What's needed is the piece that carries the load from the sole of a small humanoid's foot into its ankle, 40 a year. Take the point under the ankle as datum, x sideways and y backward. Above it sits an ankle block, 25 mm wide and 41 mm long, with M2 screws at x = ±7, y = ±11. Below, the sole pushes on four 7.6 mm posts at x = ±21.5, y = -30 and 26, each with a 2.2 mm screw that passes upward.

A battery lead comes down at y = 27 to 33.5, within x = ±6. The foot's cover leaves 50.5 mm across, and room back to y = 37. The robot weighs 32 N and may stand on this foot alone; the ankle can push the toes down with 2.5 N m.

With the ankle at its 2.5 N m the weight acts 77 mm ahead of it, and the front posts carry 32.4 x (77 + 26) / 56 = 60 N, 30 N each. On its way to the ankle block that load passes a neck 4.8 mm wide between the front and side windows, 13.7 mm from the post: 0.41 N m of bending. The neck lies aslant, so the post also twists it, with 30 N x 7.1 mm = 0.21 N m.

A flat 2 mm plate of 5052-H32 is enough, without much to spare: 410 / (4.8 x 2²/6) = 128 MPa in bending and 210 / (0.256 x 4.8 x 2²) = 43 MPa in shear make √(128² + 3 x 43²) = 148 MPa against a yield of about 190, if the strips outside the side windows take no share. It is laser-cut and anodised, with no bends.

The plate measures 50 x 66.5 mm. A 28 mm wide notch at the back lets the battery lead through. Three windows between the screws save about 4 g at the end of the leg.

The model, in build123d:

```python
"""Foot plate."""

import math
from collections import namedtuple
from build123d import *

Ear = namedtuple("Ear", "u v r")  # a circle that an outline wraps; (u, v) is a corner and (u, v, r) a rounded one
THICK = 2
M2_FREE = 2.4
TAPPING_FREE = 2.5
FOOT_SCREWS, SPACER_SCREW = [(21.5, -30), (21.5, 26)], (7, 11)
X, Y, Z = Vector(1, 0, 0), Vector(0, 1, 0), Vector(0, 0, 1)
FAR = 200
CUT = Mode.SUBTRACT


def sin(degrees):
    return math.sin(math.radians(degrees))


def flipped(points):
    return [Ear(-p.u, p.v, p.r) if isinstance(p, Ear) else (-p[0], *p[1:]) for p in points]


def pairs(points):
    return [*points, *flipped(points)]


def rectangle(u0, u1, v0, v1, r=0):
    return [(u0, v0, r), (u1, v0, r), (u1, v1, r), (u0, v1, r)]


def anticlockwise(points):
    area = sum(a[0] * b[1] - b[0] * a[1] for a, b in zip(points, [*points[1:], points[0]]))
    return list(points) if area >= 0 else list(points[::-1])


def outline(points):
    """A face of lines and tangent arcs, through corners, rounded corners and ears."""
    points, circles = anticlockwise(points), []
    for before, p, after in zip([points[-1], *points], points, [*points[1:], points[0]]):
        centre, r = Vector(p[0], p[1]), p[2] if len(p) > 2 else 0
        if r and not isinstance(p, Ear):
            a, b = ((Vector(q[0], q[1]) - centre).normalized() for q in (before, after))
            centre, r = centre + (a + b).normalized() * (r / sin(a.get_angle(b) / 2)), math.copysign(r, b.cross(a).Z)
        circles.append((centre, r))
    lines = []
    for (c1, r1), (c2, r2) in zip(circles, [*circles[1:], circles[0]]):
        way, lean = (c2 - c1).normalized(), max(-1, min(1, (r1 - r2) / (c2 - c1).length))
        out = way * lean + way.cross(Z) * math.sqrt(1 - lean ** 2)
        lines.append((c1 + out * r1, c2 + out * r2, Z.cross(out)))
    edges = []
    for (a, b, way), (c, _, _) in zip(lines, [*lines[1:], lines[0]]):
        if (b - a).length > 1e-5:
            edges.append(Edge.make_line(a, b))
        if (c - b).length > 1e-5:
            edges.append(Edge.make_tangent_arc(b, way, c))
    return Face(Wire(edges))


def across(axis, at):
    """The sketch plane at that place and the way its axis points. Across x a sketch is (y, z), across y (x, z), across z (x, y)."""
    plane, way = {"x": (Plane.YZ, X), "y": (Plane.XZ, Y), "z": (Plane.XY, Z)}[axis] if isinstance(axis, str) else (axis, axis.z_dir)
    return plane.offset(at * way.dot(plane.z_dir)), way


def pad(axis, lo, hi, *outlines, mode=Mode.ADD):
    """Extrudes outlines from lo to hi along an axis."""
    plane, way = across(axis, lo)
    extrude([plane * outline(points) for points in outlines], amount=hi - lo, dir=way, mode=mode)


def pocket(axis, lo, hi, *outlines):
    pad(axis, lo, hi, *outlines, mode=CUT)


def boss(axis, lo, hi, d, centres=((0, 0),), mode=Mode.ADD):
    plane, way = across(axis, lo)
    extrude([plane * Face(Wire.make_circle(d / 2, Plane((u, v, 0)))) for u, v in centres], amount=hi - lo, dir=way, mode=mode)


def bore(axis, lo, hi, d, centres=((0, 0),)):
    boss(axis, lo, hi, d, centres, CUT)


SPACER_SCREWS = pairs([SPACER_SCREW, (SPACER_SCREW[0], -SPACER_SCREW[1])])

with BuildPart() as plate:
    pad("z", 0, THICK, rectangle(-25, 25, FOOT_SCREWS[0][1] - 6, FOOT_SCREWS[1][1] + 4.5, 3))
    bore("z", 0, THICK, M2_FREE, SPACER_SCREWS)
    bore("z", 0, THICK, TAPPING_FREE, pairs(FOOT_SCREWS))
    pocket("z", 0, THICK, rectangle(-14, 14, -31, -18, 3), *[rectangle(u, u + 7, -15, 18, 3) for u in (14, -21)], rectangle(-14, 14, 23, FAR, 3))

result = plate.part
```
